Four a year are needed of this fixed hinge half, which carries a solar wing on a satellite's narrow side and stops it when open. The hinge axis lies 3.35 mm outside the side plane of the corner rail, and 2.7 mm from the plane of the rail's inner face, which reaches inward from that side. Two M2 screws come through the rail, 7.75 mm inward of the axis, and 17.5 and 25.5 mm from the bracket's hinge end. Nothing may stand more than 6.65 mm outward of the axis. Inside, an instrument's flat plate begins 10.5 mm inward of the axis, and before it a round rim of 40.3 mm radius occupies 6.5 to 10.5 mm; the rim's centre is 38.8 mm from the axis, away from the rail, and 2 mm beyond the bracket's hinge end. A 1.9 mm pin enters that end by up to 4.5 mm, and a 0.4 mm spring leg at 1.75 mm radius, from the axis squarely toward the open panel's face. The panel's face runs 2.5 mm from the axis and must stop after 135°; beside the bracket the panel is cut away to 4.5 mm from the axis, measured along the face. The launch load is 15 N.

The axis is outside the body and the fixing inside, so the bracket is a bar with a foot that reaches inward along the rail. It is milled from 7075-T6, standing, with the pin's bore; the foot is tapped in a jig.

The bar is 28.5 mm long. Its outer flank is cut at 45°, 2.5 mm from the axis, and the open panel lies flat on its outermost 1.2 mm. The flank runs out to 5.8 mm, which gives the stop a lever of up to 5.7 mm and keeps 0.85 mm inside the limit.

The foot starts 15.5 mm from the hinge end and reaches 10 mm inward, 0.5 mm short of the instrument's plate. At full thickness its corner would touch the instrument's rim, so it is relieved by 1.3 mm behind a ramp and passes with about 1 mm. The remaining 3.9 mm takes two M2 threads right through.

The hinge end has a 2 mm bore, 6 mm deep, and a 0.5 mm hole for the spring's leg.

The part in FreeCAD (millimetres):

```python
"""Left bracket."""

import math
import FreeCAD as App
import Part
from FreeCAD import Vector

DEPTH = 100
RAIL = 8.5
RAIL_Y = DEPTH / 2 - RAIL
RIB_X = 108.75
LEFT_ROOT = (-116.5, 38.8)
ROOT_TRAVEL = 135
LEAF_BASE = 2.5
LEAF_L = 28.5
LEAF_SCREWS = (17.5, 21.5, 25.5)
PIN_D = 2
PIN_HOLE = 6
COIL_R = 1.75
LEG_HOLE_D = 0.5
LEG_HOLE = 3
BRACKET_BACK, BRACKET_FOOT, BRACKET_FOOT_FROM, BRACKET_SCREW_Y = 5.8, 10, 15.5, -RIB_X - LEFT_ROOT[0]
FOOT_RELIEF, FOOT_RAMP = 1.3, 5.5  # the foot passes the instrument's rim by 1.2 mm, and its plate by 0.5
BRACKET_SCREWS = LEAF_SCREWS[::2]
X = Vector(1, 0, 0)
Z = Vector(0, 0, 1)


def drilled(body, place, way, d, depth, blind=False):
    """Body with a hole at place, in a face that looks along way."""
    drill = Part.makeCylinder(d / 2, depth, place, -way)
    if blind:
        drill = drill.fuse(Part.makeCone(d / 2, 0, 0.3 * d, place - way * depth, -way))
    return body.cut(drill)


def knuckle_holes(body, way, leg_angle):
    """The pin's bore and the hole for the spring's leg, in the end face at z = 0."""
    body = drilled(body, Vector(0, 0, 0), way, PIN_D, PIN_HOLE, blind=True)
    a = math.radians(leg_angle)
    leg = Vector(COIL_R * math.cos(a), COIL_R * math.sin(a), 0)
    return drilled(body, leg, way, LEG_HOLE_D, LEG_HOLE, blind=True)


way = 1

side, tangent = RAIL_Y - LEFT_ROOT[1], LEAF_BASE / math.sqrt(2)
flanks = Part.makePolygon([
    Vector(0, LEAF_BASE, 0),
    Vector(-side, LEAF_BASE, 0),
    Vector(-side, -BRACKET_BACK, 0),
    Vector(2 * tangent - BRACKET_BACK, -BRACKET_BACK, 0),
    Vector(tangent, -tangent, 0),
])
knuckle = Part.Arc(Vector(tangent, -tangent, 0), Vector(LEAF_BASE, 0, 0), Vector(0, LEAF_BASE, 0)).toShape()
bracket = Part.Face(Part.Wire(flanks.Edges + [knuckle])).extrude(Z * (-way * LEAF_L))

# the ramp aims at (LEAF_BASE, 0), but starts a little higher, inside the knuckle
z = -way * BRACKET_FOOT_FROM
foot = Part.makePolygon([
    Vector(-side, 0, z),
    Vector(LEAF_BASE - FOOT_RELIEF / 10, FOOT_RAMP / 10, z),
    Vector(LEAF_BASE - FOOT_RELIEF, FOOT_RAMP, z),
    Vector(LEAF_BASE - FOOT_RELIEF, BRACKET_FOOT, z),
    Vector(-side, BRACKET_FOOT, z),
    Vector(-side, 0, z),
])
foot = Part.Face(foot).extrude(Z * (-way * (LEAF_L - BRACKET_FOOT_FROM)))
bracket = bracket.fuse(foot).removeSplitter()

bracket = knuckle_holes(bracket, Z * way, 90 - ROOT_TRAVEL)
for z in BRACKET_SCREWS:
    bracket = drilled(bracket, Vector(-side, BRACKET_SCREW_Y, -way * z), -X, 2, side + LEAF_BASE - FOOT_RELIEF)

result = bracket
Part.show(result)
```
